Behind the suction mouth of a small floor robot, something must stop the grit that the air has missed, without carrying the robot or scratching wood and tile. The robot moves forward, along +x, at 0.28 m/s; heights are from the floor, in mm. The part hangs through a slot in the base, x 11.2 to 12.8 and 66.6 wide, in a floor plate that lies between z 6 and 7.5. A clamp presses down from above with its underside at z 8.7. The mouth's own flange begins at x 13, and screw bosses behind reach to x 6.2. Dust, hair and a damp cloth are close by. The yearly need is 200,000.

Grit has to be stopped by something that gives way at a floor joint, so the blade is moulded in TPE. It ends 0.8 mm above the floor: it carries no weight and adds no drag on a flat floor. Finer grit can pass under it. The lip is 1.4 mm thick at its foot and narrows by 2° a side to 0.9 at its edge, so the bend spreads over its height and it draws easily from the mould.

A foot 1.4 mm thick holds it. The clamp squeezes this by 0.2 mm, so the blade needs no holes or glue. The foot reaches 4 mm back from the blade's middle and hardly forward, because the mouth's flange starts at x 13. At 70 mm it is wider than the slot, so it can't drop through. The mould parts under the foot.

CAD program (CadQuery, mm):

```python
"""Scraper blade."""

import cadquery as cq

WALL = 1.5  # of the base's floor plate
BASE_Z = 6
FLOOR_Z = BASE_Z + WALL
FLANGE_T = 1.4
BLADE_X, BLADE_T, BLADE_W, BLADE_FOOT, BLADE_Z = 12, 1.4, 66, 4, 0.8


def make_blade():
    blade = (
        cq.Workplane("YX", origin=(BLADE_X, 0, FLOOR_Z))
        .rect(BLADE_W, BLADE_T)
        .extrude(FLOOR_Z - BLADE_Z, taper=2)
    )
    foot = cq.Workplane("XY", origin=(BLADE_X - BLADE_FOOT, 0, FLOOR_Z)).box(
        BLADE_FOOT + BLADE_T / 2, BLADE_W + 4, FLANGE_T, centered=(False, True, False)
    )
    return blade.union(foot)


result = make_blade()
```
